- The printed face of a chiller's control panel: the user presses four keys through it and sees a display and the coolant level.
- Positions are from the middle of its back face: x right, y up, z towards the user.
- It lies on a clear film that closes the panel's windows and has 10 mm holes at the keys. The flat field is 236.1 x 82 mm.
- Switch buttons, 3.5 mm across, at (-18.9, 5.8), (-3.9, 12.7), (-3.9, -1.1) and (-3.9, -19.6). Their tips stand at z = 0.2 mm and travel 0.25 mm at 1.6 N.
- Display, 50.3 x 19 mm, at (-60.9, 9).
- Level tube, 6.35 mm bore, at x = 96, to be seen from y = -20 to -3.
- Sign lamps shine through at x = -92 and -30, y = 3 and 15.
- Coolant splashes; wiped with mild detergent.
- 1,500 a year.

The button tips stand 0.2 mm in front of the mounting face. A flat sheet would hold them down through most of their 0.25 mm travel. So each key is embossed 0.5 mm high, which leaves 0.3 mm of air over the button.

The keys are 11.5 mm square at the foot, wider than the 10 mm holes behind them, with 45° sides. The two closest still have 2.3 mm of flat film between them.

PET film 0.3 mm thick is formed hot over a tool with the four keys, then routed. It stays unbroken over keys and lamps, so splashes find no gap there. Only the two windows are cut out, because the clear film behind closes them. The display window is 51.7 x 20 mm, 0.7 and 0.5 mm clear of the display on each side. The level window is 7 x 17 mm, just wider than the tube's bore.

At 234.5 x 70 mm the sheet keeps 0.8 mm inside the flat field at each end.

The model, in build123d:

```python
"""Overlay."""

from build123d import *

OVERLAY, OVERLAY_Z, FILM = (234.5, 70), 432, 0.3
DISPLAY_AT = (-60.9, 441)
DISPLAY_WINDOW = (51.7, 20)
LEVEL_AT, LEVEL_WINDOW = (96, 420.5), (7, 17)
KEY = 11.5
KEY_H = 0.5
KEYS = {"set": (-18.9, 437.8), "up": (-3.9, 444.7), "down": (-3.9, 430.9), "power": (-3.9, 412.4)}
KEY_PLACES = [(x, z - OVERLAY_Z) for x, z in KEYS.values()]
WINDOWS = {name: ((x, z - OVERLAY_Z), size) for name, (x, z), size in (("display", DISPLAY_AT, DISPLAY_WINDOW), ("level", LEVEL_AT, LEVEL_WINDOW))}


def pillows(z):
    """The keys, as they rise from a face at z."""
    with BuildPart() as keys:
        with BuildSketch(Plane.XY.offset(z)), Locations(*KEY_PLACES):
            RectangleRounded(KEY, KEY, 1)
        extrude(amount=KEY_H, taper=45)
    return keys.part


with BuildPart() as overlay:
    with BuildSketch():
        Rectangle(*OVERLAY)
        for place, size in WINDOWS.values():
            with Locations(place):
                RectangleRounded(*size, 0.8, mode=Mode.SUBTRACT)
    extrude(amount=FILM)
    add(pillows(FILM))
    add(pillows(0), mode=Mode.SUBTRACT)

result = overlay.part
```
